This open-topped bin lifts out of a robot vacuum and must hold 350 ml beside its filter, with the level in view. Datum: the robot's centre at floor level; y points back. Its bay spans x = ±78.2 mm and y = -36 to 46, from z = 19.5 up; above z = 52, niches at hinge and latch reach x = ±84.6. Dirt enters through a foam seal on the slope y + z = 15, open from x = -26.5 to 32.5 and y = -30.8 to -20.2, with 3.2 mm of foam round it. Below that slope, the roller's tunnel and the inlet's walls fill the bay back to y = -18.3. A rubber flap, glued inside to the bin's front wall, lies over the inlet: the air lifts it, and it shuts when the suction stops. Air leaves at the back through another foam seal, x = ±30, z = 41 to 54. Just before it stands a filter, 96 x 49.6 x 16 mm with its edges bevelled by 0.8 mm, which lifts out. The cover lies at z = 72 on a 2 mm gasket. It swings on a 1.5 mm pin along y at x = -80.4, z = 70.6, in a knuckle 11.6 mm wide at y = 5; opposite, its loop latch needs a catch at z = 60. Suction is 1,200 Pa, and owners drop it. We need 300,000 a year.

Owners must see the level and will drop the bin, so it is injection moulded in clear PC, with 2.6 mm walls. Suction pulls on a side wall with less than 10 N.

It fills the bay at 156 x 80.7 mm. The front of its floor rises at 45° to lie on the inlet's seal, so the bin's own weight presses that seal as it drops in. Less slope and filter, about 410 ml is left. What lies above the inlet's lower edge, at z = 41, stays in only because the flap shuts; without it the bin would keep about 130 ml.

Two grooved guides hold the filter upright before the outlet and let it slide out upward. Walls and guides lean by 0.6° for the mould. Inside corners have 1.3 mm radii, so that dust doesn't cake there, and the outer bottom edges are rounded too.

The rim stops at z = 70.6, which squeezes the cover's gasket by 0.6 mm. Two lugs grip the hinge pin, and a step in the front one stops it. Opposite, a rib stands out 1 mm as the catch. The outlet and the lugs' holes both point backward, so slides on one side form them.

The part in build123d (millimetres):

```python
"""Dust bin."""

import math
from build123d import *

SIDES = (1, -1)  # left, right
DRAFT = 0.6
VESSEL = 2.6
TIGHT = 0.01
PIN_STEP = 1
TOP = 81
HINGE_PIN = 1.5
HINGE_PIN_L = 20
THROAT_X = (-27, 33)
THROAT_Y = (-33, -21.5)
CHUTE = 15
BIN_X = 78
BIN_Y = (-35, 45.7)
BIN_Z = (19.5, 72)
BIN_STEP = -17
BIN_RIM = 70.6
BIN_MID = 5
COVER_HINGE = (-80.4, BIN_RIM)
COVER_KNUCKLE = 11.6
BIN_CATCH = 60
BIN_BARB = 1
FILTER_W = 96
FILTER_T = 16
BIN_BACK = BIN_Y[1] - VESSEL
OUTLET_X = 30
OUTLET_Z = (41, 54)


def lean(height):
    return height * math.tan(math.radians(DRAFT))


def rect(x0, x1, y0, y1, r=0):
    with BuildSketch() as sketch:
        with Locations(((x0 + x1) / 2, (y0 + y1) / 2)):
            Rectangle(abs(x1 - x0), abs(y1 - y0))
        if r:
            fillet(sketch.vertices(), r)
    return sketch.sketch


def tile(w, h, at=(0, 0), r=0):
    return rect(at[0] - w / 2, at[0] + w / 2, at[1] - h / 2, at[1] + h / 2, r)


def disc(d, *points):
    with BuildSketch() as sketch:
        with Locations(*(points or [(0, 0)])):
            Circle(d / 2)
    return sketch.sketch


def outline(points):
    """A polygon; a third number rounds that corner."""
    flat = [tuple(p[:2]) for p in points]
    clockwise = sum((b[0] - a[0]) * (b[1] + a[1]) for a, b in zip(flat, flat[1:] + flat[:1])) > 0
    with BuildSketch() as sketch:
        Polygon(*(flat[::-1] if clockwise else flat), align=None)
        for x, y, r in (p for p in points if len(p) > 2):
            fillet(sketch.vertices().sort_by_distance((x, y, 0))[0], r)
    return sketch.sketch


def prism(sketch, z0, z1, draft=DRAFT):
    """A sketch, or a list of them, at height z0, drawn to z1 and narrowing by the draft on the way."""
    solids = []
    for face in [f for one in (sketch if isinstance(sketch, list) else [sketch]) for f in one.faces()]:
        solid = Solid.extrude(Pos(0, 0, z0) * face, (0, 0, z1 - z0))
        if draft:
            sides = [f for f in solid.faces() if abs(f.normal_at().Z) < 0.5]
            solid = solid.draft(sides, Plane((0, 0, z0), z_dir=(0, 0, z1 - z0)), draft)
        solids.append(solid)
    return Part(solids)


def boss(sketch, z0, z1, draft=DRAFT):
    add(prism(sketch, z0, z1, draft))


def pocket(sketch, z0, z1, draft=DRAFT):
    add(prism(sketch, z0, z1, draft), mode=Mode.SUBTRACT)


def level_edges(part, z):
    return part.edges().filter_by(lambda edge: all(abs((edge @ t).Z - z) < 0.01 for t in (0, 0.3, 1)))


def inside_corners(part):
    """The edges at which two faces meet in a hollow corner, square or nearly so."""
    sides = {}
    for face in part.faces():
        for edge in face.edges():
            sides.setdefault(edge, []).append((face.normal_at(edge @ 0.5), edge % 0.5))
    return [edge for edge, ((one, along), *other) in sides.items() if other and one.cross(other[0][0]).dot(along) < -0.8]


def remove(*solids):
    add(list(solids), mode=Mode.SUBTRACT)


def along_x(sketch, x0, x1, draft=0):
    """A sketch in (y, z), drawn along x."""
    return Plane.YZ * prism(sketch, x0, x1, draft)


def along_y(sketch, y0, y1, draft=0):
    """A sketch in (x, z), drawn along y."""
    return Plane.XZ * prism(sketch, -y0, -y1, draft)


def bin_body(less):
    with BuildPart() as body:
        boss(rect(less - BIN_X, BIN_X - less, BIN_Y[0] + less, BIN_Y[1] - less, 5 - less), BIN_Z[1], BIN_Z[0] + less)
        y, level = BIN_STEP + less, CHUTE + less * math.sqrt(2)
        remove(along_x(outline([(-50, level + 50), (y, level - y, VESSEL / 2 + less), (y + lean(level - y), 0), (-50, 0)]), -100, 100))
    return body.part


def outlet_cutter():
    return along_y(rect(-OUTLET_X, OUTLET_X, OUTLET_Z[0] + 0.5, OUTLET_Z[1] - 0.5, 2), BIN_Y[1] - 3.5, 80)


def cover_bore(d, step=0):
    """It ends in the front lug, where a step to a smaller hole stops the pin."""
    end = BIN_MID - HINGE_PIN_L / 2
    bore = along_y(disc(d, COVER_HINGE), end, 80)
    return bore + along_y(disc(step, COVER_HINGE), end - 3, 80) if step else bore


back = BIN_BACK - lean(BIN_Z[1] - BIN_Z[0])
with BuildPart() as bin_:
    add(bin_body(0))
    remove(bin_body(VESSEL))
    for s in SIDES:  # guides of the filter
        x, y = FILTER_W / 2 + 0.3, back - FILTER_T - 0.1
        boss(outline([(s * a, b) for a, b in ((x, back + 1.2), (x, y), (x - 3, y), (x - 3, y - 2.2), (x + 2.2, y - 2.2), (x + 2.2, back + 1.2))]), BIN_Z[0] + 1, BIN_Z[1] - 3)
    fillet([edge for edge in inside_corners(bin_.part) if (edge @ 0.5).Z < BIN_Z[1] - 4], VESSEL / 2)
    fillet(level_edges(bin_.part, BIN_Z[0]), 1.5 * VESSEL)
    pocket(rect(THROAT_X[0] + 0.5, THROAT_X[1] - 0.5, THROAT_Y[0] + 1.5, THROAT_Y[1] - 0.5, 1.6), 30, 60)
    remove(outlet_cutter(), prism(tile(200, 200), BIN_RIM, TOP, 0))
    boss(rect(BIN_X - 1, BIN_X + BIN_BARB, BIN_MID - 4, BIN_MID + 4), BIN_RIM, BIN_CATCH)  # the latch catches under this rib
    (x, z), half = COVER_HINGE, COVER_KNUCKLE / 2 + 0.2
    lug = disc(4, (x, z)) + outline([(x - 1.6, z - 1.2), (1 - BIN_X, z - 8), (1 - BIN_X, z), (x, z)])
    for end in (-HINGE_PIN_L / 2 - 1.2, HINGE_PIN_L / 2):
        add(along_y(lug, -50, 50) & prism(rect(-100, 0, BIN_MID + math.copysign(half, end), BIN_MID + end), z + 2, z - 9))
    remove(cover_bore(HINGE_PIN - TIGHT, PIN_STEP))

result = bin_.part
```
